One soft finger of a gripper has a touch patch at its tip. Design the carrier for its two thin plated copper tracks, from the lead's terminals at the root to electrodes under the patch.

Distances run down the finger from the holder's top. Depths run from the finger's centre line toward the gripping face, which is at 6.5 mm. The finger is 22 mm wide and ends at 100.5 mm; its flat side meets the gripping face in a 1.2 mm radius. The terminals lie on that side from 27 to 33 mm down, at depths of 6.7 to 11 mm, on a root block. The patch is 10 mm wide and covers the gripping face from 81.5 to 100.2 mm.

The finger bends by up to 95° between 37.5 and 97 mm, and only the layer at 5.5 mm depth keeps its length. It does so 500,000 times. The film mustn't stiffen it noticeably. One a hand, 100 a year.

Anything on the finger's side stretches as it bends, so the carrier must be elastic: silicone film 0.5 mm thick, laser-cut to outline. The copper is plated on while the film is held stretched, so that it wrinkles and can follow.

The 4 mm strip runs at depths of 1.2 to 5.2 mm, as near as practical to the layer that keeps its length. Its far edge is 4.3 mm away, so a 95° bend stretches it by about 4.3 × 1.66 / 59.5 = 12%.

At the top it widens into a tab that lies under the terminals. At 81.5 mm a 5 mm wide tongue turns round the finger's rounded edge onto the gripping face, at the upper end of the patch. There it opens into a 12 mm wide paddle that runs to the fingertip. The paddle is 1 mm wider than the patch on each side, which leaves room to seal the patch's edge.

The part in build123d (millimetres):

```python
"""Wiring film. Elastic film that carries the two wrinkled copper tracks: down the finger's side, then round the pad's edge to the electrodes.

The origin is on the holder's axis at its top, x toward the gripping face (the pad), z up. The spine is the finger's centre line, 1.5 mm behind that axis.
The film is drawn as it lies on the gripping finger, bent by 31 degrees; it is cut flat.
"""

import math
from build123d import *

SPINE = 1.5  # behind the holder's axis
WIDTH, SIDE = 22, 6.5  # SIDE: from the spine to the pad's face
BANDS = 7
BAND_PITCH = 9
BAND_FIRST = 39
BAND_S = [BAND_FIRST + k * BAND_PITCH for k in range(BANDS)]
ROOT_END, TIP = 34.5, BAND_S[-1] + 7.5
CURL = [(ROOT_END, BAND_S[4], 180), (BAND_S[4], BAND_S[-1], 58)]  # from, to, radius of the spine as it grips
EDGE_R = 1.2
FILM_T, STRIP_X, STRIP_TOP = 0.5, (1.2, 5.2), 26.5
TONGUE_S, TONGUE_W, PADDLE_W = 81.5, 5, 12  # the film's way round the pad's edge, and its paddle with the electrodes
TAIL_X = (5.2, 9.5)  # the terminals, from the holder's axis: 1.5 less than from the spine
TAIL_S = (27, 33)


def station(s):
    """The frame on the spine, s down the finger: x toward the pad, z back toward the root."""
    place = Pos(-SPINE, 0, -min(s, ROOT_END))
    for start, end, radius in CURL:
        turn = math.degrees(min(max(s - start, 0), end - start) / radius)
        place = place * Pos(radius, 0, 0) * Rot(0, -turn, 0) * Pos(-radius, 0, 0)
    return place * Pos(0, 0, -max(s - CURL[-1][1], 0))


def on_finger(s, x=0, y=0):
    return (station(s) * Pos(x, y, 0)).position


def along_spine(section, first, last, mode=Mode.ADD):
    """Runs a section down the finger: extruded where the spine is straight, revolved where it curls."""
    for start, end, radius in [(0, ROOT_END, None), *CURL, (CURL[-1][1], math.inf, None)]:
        start, end = max(start, first), min(end, last)
        if end > start and radius:
            axis = Axis(on_finger(start, radius), (0, -1, 0))
            revolve(station(start) * section, axis, math.degrees((end - start) / radius), mode=mode)
        elif end > start:
            extrude(station(start) * section, end - start, dir=-Plane(station(start)).z_dir, mode=mode)


def strip_section(back, front, width, y=0, edge=0):
    with BuildSketch() as section:
        with Locations(((back + front) / 2, y)):
            Rectangle(front - back, width)
        if edge:
            fillet(section.vertices().group_by(Axis.X)[-1], edge)
    return section.sketch


side, bend = -WIDTH / 2, (SIDE - EDGE_R, EDGE_R - WIDTH / 2)
first, last = TONGUE_S - TONGUE_W / 2, TONGUE_S + TONGUE_W / 2
with BuildSketch() as tongue:
    with BuildLine():
        Polyline((bend[0], side), (STRIP_X[1], side), (STRIP_X[1], side - FILM_T), (bend[0], side - FILM_T))
        RadiusArc((bend[0], side - FILM_T), (SIDE + FILM_T, bend[1]), -EDGE_R - FILM_T)
        Polyline((SIDE + FILM_T, bend[1]), (SIDE + FILM_T, 0), (SIDE, 0), (SIDE, bend[1]))
        RadiusArc((SIDE, bend[1]), (bend[0], side), EDGE_R)
    make_face()
with BuildPart() as film:
    along_spine(strip_section(*STRIP_X, FILM_T, side - FILM_T / 2), STRIP_TOP, last)
    along_spine(tongue.sketch, first, last)
    along_spine(strip_section(SIDE, SIDE + FILM_T, PADDLE_W), first, TIP)
    with Locations((STRIP_X[0] - SPINE, side, -STRIP_TOP)):  # the tab under the terminal tail
        Box(TAIL_X[1] - STRIP_X[0] + SPINE, FILM_T, TAIL_S[1] - STRIP_TOP, align=(Align.MIN, Align.MAX, Align.MAX))

result = film.part
```
